- Keeps blanks in known places on a cart's worktop, where a robot arm picks them. The arm's axis stands at (752, 215) from this piece's centre, and with the hand pointing down it reaches 950 mm; places farther off hold spare blanks.
- At least 25 places for parts up to 100 mm across. A gripper's fingers need some 40 mm between neighbouring parts.
- Each part is pushed into one corner of its place, and that corner locates it. The parts stand on rests, not on this piece.
- Supports, from its centre: round posts 26 across at (±431, ±381) and (0, ±76); bars 20 wide between the outer posts, with screws at (±327, ±381), (−431, ±277), (431, 13) and (431, −277); the last bar ends at y = 103. All take M5, with nothing proud on top.
- The rests run under every row, their tops 4 mm below its underside. Each is 50 wide, from 2 mm outside the front (−y) edge of the row's places to 48 mm inside it, so the parts go into a front corner.
- Someone leans on it with 200 N.
- Coolant and chips. 40 a year.

A flat grid is enough, because the rests carry the weight and this piece only locates. It is laser cut from 4.76 mm 6061-T6, which needs no coating against coolant.

Thirty pockets of 116.7 × 120 stand at a pitch of 143 × 152. The arm reaches only 19 of them; the 11 at the far end hold spares, which someone has to move up by hand. Two 100 mm parts in the same corners of their pockets are then 43 and 52 mm apart. Corner radii of 4 mm let a part sit close to both edges.

On rests 50 mm wide a 100 mm part tips: its middle lies 50 mm from the pocket's front edge, 2 mm past the end of the rest. So the rests' designer is asked to make them 70 mm wide, with the 20 mm added at the back; the middle then lies 18 mm inside. The wider rests end 52 mm short of the pockets' back edges, clear of the posts and bars, so the grid suits them as it is.

The ribs are 26 and 32 mm wide, so the 11 mm countersinks fit where they cross. The countersinks are 2.9 mm deep in 4.76 mm.

Inside the grid a rib sags 4 mm at most before it lands on a rest. The right edge stands free for 265 mm between a bar's end and a corner post. If its 28 mm border took the 200 N alone it would see 200 × 265 / 4 / (28 × 4.76² / 6) = 125 MPa, under the alloy's yield of about 275. The outline is 888 × 788.

CAD program (FreeCAD, mm):

```python
"""Tray."""

import FreeCAD as App
import Part
from FreeCAD import Vector

CLEAR = {2.5: 2.9, 3: 3.4, 4: 4.5, 5: 5.5, 6: 6.6, 8: 9, 10: 11}
SUNK_HEAD = 2.24  # ISO 10642, times d
TRAY = (888, 788)
TRAY_T = 4.76
POCKETS, POCKET, POCKET_PITCH = (6, 5), (700 / 6, 600 / 5), (143, 152)
TRAY_POST = 26
TRAY_POSTS = [(x * (TRAY[0] - TRAY_POST) / 2, y * (TRAY[1] - TRAY_POST) / 2) for x in (-1, 1) for y in (-1, 1)]
TRAY_SPACERS = [(0, s * POCKET_PITCH[1] / 2) for s in (-1, 1)]  # under the middle of the grid
LONG_BAR, SIDE_BAR, SHORT_BAR, BAR_SCREW_IN = TRAY[0] - 2 * TRAY_POST - 2, TRAY[1] - 2 * TRAY_POST - 2, 470, 90
ALONG_X, ALONG_Y = App.Rotation(Vector(0, 0, 1), 0), App.Rotation(Vector(0, 0, 1), 90)
TRAY_BARS = {"long": [App.Placement(Vector(0, y, 0), ALONG_X) for _, y in TRAY_POSTS[:2]],
             "side": [App.Placement(Vector(TRAY_POSTS[0][0], 0, 0), ALONG_Y)],
             "short": [App.Placement(Vector(TRAY_POSTS[2][0], (SHORT_BAR - SIDE_BAR) / 2, 0), ALONG_Y)]}
BAR_LENGTH = {"long": LONG_BAR, "side": SIDE_BAR, "short": SHORT_BAR}
TRAY_SCREWS = TRAY_POSTS + TRAY_SPACERS + [tuple(at.multVec(Vector(s * (BAR_LENGTH[k] / 2 - BAR_SCREW_IN), 0, 0)))[:2] for k, places in TRAY_BARS.items() for at in places for s in (-1, 1)]


def rounded_plate(x, y, length, width, radius):
    plate = Part.makeBox(length, width, TRAY_T, Vector(x - length / 2, y - width / 2, 0))
    return plate.makeFillet(radius, [e for e in plate.Edges if e.BoundBox.ZLength > TRAY_T / 2])


def drilled(d, depth, top):
    return Part.makeCylinder(d / 2, depth, top - Vector(0, 0, depth))


def countersunk(d, depth, top):
    height = (SUNK_HEAD - 1) * d / 2 + 0.2
    head = Part.makeCone(d / 2, SUNK_HEAD * d / 2 + 0.2, height, top + Vector(0, 0, 0.2 - height))
    return drilled(CLEAR[d], depth, top).fuse(head)


def make_tray():
    tray = rounded_plate(0, 0, *TRAY, 10)
    pockets = [rounded_plate((i - (POCKETS[0] - 1) / 2) * POCKET_PITCH[0],
                             (j - (POCKETS[1] - 1) / 2) * POCKET_PITCH[1], *POCKET, 4)
               for i in range(POCKETS[0]) for j in range(POCKETS[1])]
    screws = [countersunk(5, TRAY_T, Vector(x, y, TRAY_T)) for x, y in TRAY_SCREWS]
    return tray.cut(pockets + screws).removeSplitter()


result = make_tray()
Part.show(result)
```
